Please design the adhesive sheet that closes a 96-well PCR plate. It is used once, and we need 2 million a year.

Sizes are from the plate's centre. The sheet seals on 96 flat rings, 5.73 mm inside and 7.62 mm outside, at 9 mm pitch, 12 along by 8 across. The outermost ring edges lie at ±53.3 and ±35.3 mm. The rings stand 0.5 mm above a deck that ends at ±60 mm. Users lay the sheet by hand, up to 3 mm off.

A flat lid at 105 °C presses on it with 300 N, against 1.1 bar above the room in the wells. Afterwards the plate is frozen at -20 °C. At least 80% of light must pass.

Gloved fingers must be able to start the peel and open the plate with 20 N at most. The lid's recess is 155 x 90 mm, but on older machines only 136 mm long; one version has to serve both.

Light and a 105 °C lid point to clear, heat-set polyester: 0.05 mm of it, with 0.04 mm of acrylic adhesive. The sheet is 78.2 mm wide, 3.8 mm past the outer rings on each side, which covers the 3 mm placing error.

It is 139.7 mm long, but the adhesive is a lane of only 114 mm. The last 12.85 mm at each end stays dry for the fingers. At 0.3 N/mm, a straight peel crosses at most 40 mm of ring and takes 12 N.

For the short recess, a row of slits crosses the sheet 64 mm either side of centre, so the 5.85 mm tabs tear off and 128 mm remains. Each row has 19 slits and leaves 20 bridges of 0.6 mm. Together they are 0.6 mm² of polyester, good for 100 N pulled evenly, while one alone tears at 5 N.

With the tabs off, 7 mm of dry edge is left at each end for gloved fingers to start the peel. Rows at 61.2 mm and a lane of 119.4 mm would leave only 1.5 mm, too little. Laid 3 mm off, the sheet without its tabs still clears the short recess by 1 mm, and the lane still covers the outer rings by 0.7 mm.

Die cutting makes the outline, its R1.6 corners and both rows in one stroke. The release liner under the sheet has the same rows, so its designer is asked to put them at 64 mm too.

CAD program (build123d, mm):

```python
"""Film."""

from build123d import *

FILM_L, FILM_W, FILM_R = 139.7, 78.2, 1.6  # the clear tabs are left on, to peel it by
CARRIER_T, ADHESIVE_T = 0.05, 0.04  # polyester over pressure-sensitive acrylic
FILM_T = CARRIER_T + ADHESIVE_T  # flat and even, though the tabs are thinner and it dips between the rims
PERFORATION_SPAN = 128  # what stays on the plate when the tabs are torn off: a 114 lane of adhesive and 7 dry at each end
SLITS, SLIT_W, BRIDGE = 19, 0.1, 0.6  # the bridges bear 100 N together and tear singly at 5 N
SLIT_PITCH = (FILM_W - BRIDGE) / SLITS
SLIT_L = SLIT_PITCH - BRIDGE
SLIT_PLACES = GridLocations(PERFORATION_SPAN, SLIT_PITCH, 2, SLITS).locations
thickness = FILM_T

with BuildPart() as layer:
    with BuildSketch():
        RectangleRounded(FILM_L, FILM_W, FILM_R)
        with Locations(*SLIT_PLACES):
            Rectangle(SLIT_W, SLIT_L, mode=Mode.SUBTRACT)
    extrude(amount=thickness)

result = layer.part
```
